An air cylinder pushes the rocker of a spot welder through this pin with up to 2.65 kN at every spot. The pin sits in 16 mm reamed holes in two 12 mm plates whose inner faces are 50 mm apart. Midway between them, a 20 mm long polymer bush in the cylinder's rod eye swings on it by about 8°. A 4 mm keeper plate lies on the outer face of one plate, with its edge 6.1 mm from the pin's axis, and must stop the pin from turning and sliding. A cover stands 21 mm outside that face. There is no lubrication. 200 a year are needed.

Bending comes first. Half the load, 1,325 N, acts about 26 mm from the middle of each plate, which gives 34 N m and 87 MPa in a 16 mm pin. Any steel would carry that. The dry polymer bush decides the material, since it lasts only on a hard, smooth surface. So the pin is turned from 16MnCr5, case-hardened and ground to 15.95 mm.

It is 80.5 mm long: 74 mm through both plates and 6.5 mm beyond for the keeper. There a slot 4.2 mm wide is cut down to a flat 5.5 mm from the axis, flush with the plate's face. The keeper drops in, and 2.3 mm of full pin remains outside it as a shoulder.

The slot lies outside both plates, so it weakens no loaded section. Chamfers of 0.8 mm lead the pin through plate, bush and plate.

CAD program (CadQuery, mm):

```python
"""Tail pin."""

import cadquery as cq

SLIDE_PLAY = 0.05
CLAMP_W = 50
TAIL_PIN_D = 16
ROCKER_T = 12
ROCKER_Y = CLAMP_W / 2
PIN_END = 6.5
PIN_FLAT = 5.5
PIN_SLOT_R = 0.5
KEEPER_T = 4

TAIL_SPAN = 2 * (ROCKER_Y + ROCKER_T)
PIN_SLOT_W = KEEPER_T + 0.2

d = TAIL_PIN_D
span = TAIL_SPAN

slot = (
    cq.Workplane("XY")
    .box(d, 2 * d, PIN_SLOT_W, centered=(False, True, False))
    .edges("|Y")
    .fillet(PIN_SLOT_R)
    .translate((PIN_FLAT, 0, span))
)

result = (
    cq.Workplane("XY")
    .circle((d - SLIDE_PLAY) / 2)
    .extrude(span + PIN_END)
    .faces("<Z or >Z")
    .edges()
    .chamfer(0.8)
    .cut(slot)
)
```
